Engine noise gets out through the roof's side skirts, above the doors. We line each skirt in two bays, one on each side of the lifting beam, and one shape should fit all four.

Measure from the skirt's outer face, the underside of the door header and the middle of the beam:
- Skirt: inner face 2 in.
- Header: top face 2 up. Roof: underside 88 up. Both folds have an inside radius of 2.
- Beam: its wall is at 66 along the skirt. In the rear bays a cleat stands at 617; the front bays are longer.
- One door switch per bay, 12 in diameter, rises 30 from the header with its axis 27 in. Its nut, 17 across flats, reaches 6 up. The switches are fitted first.

The lining carries no load. It must not spread flame, and I expect up to 95 °C there, still to be measured. We need 1,200 a year.

Four bays are to be damped with one shape, so the shorter rear bay sets the length. Between beam wall and cleat there are 617 - 66 = 551 mm. A pad 530 long leaves 9 at the beam and 12 at the cleat.

It is flame-retardant acoustic foam with an adhesive back, cut flat from sheet. The skirt is a plain vertical face and the pad weighs little, so glue holds it without pins or holes, as long as it stands the heat. Many rubber-based glues soften below the 95 °C expected there, so the adhesive must be acrylic, and foam and adhesive must both be rated for at least 100 °C in continuous use. If the measurement shows more than that, the rating must rise with it.

The pad is 78 high. Its lower edge lies 6 above the header's underside, level with the top of the switch nut. Its upper edge is at 84, 2 short of the roof's fold, so the foam sticks to flat metal only.

Thickness is 20. The switch's flank is 21 from the skirt's outer face and the foam reaches 22, so the barrel dents it by 1 mm, which foam takes. The ends are square and the pad has no hand, so it fits either side.

The part in OpenSCAD (millimetres):

```openscad
// Eave lining. x runs along the skirt from the pad's middle, which sits 340 from the middle of the beam;
// y runs inward from the skirt's outer face, and z up from the underside of the door header.

$fn = 96;

ROOF_H = 90;
SHEET = 2;
LINING = 20;

translate([-265, SHEET, 6])
    cube([530, LINING, ROOF_H - 12]);
```
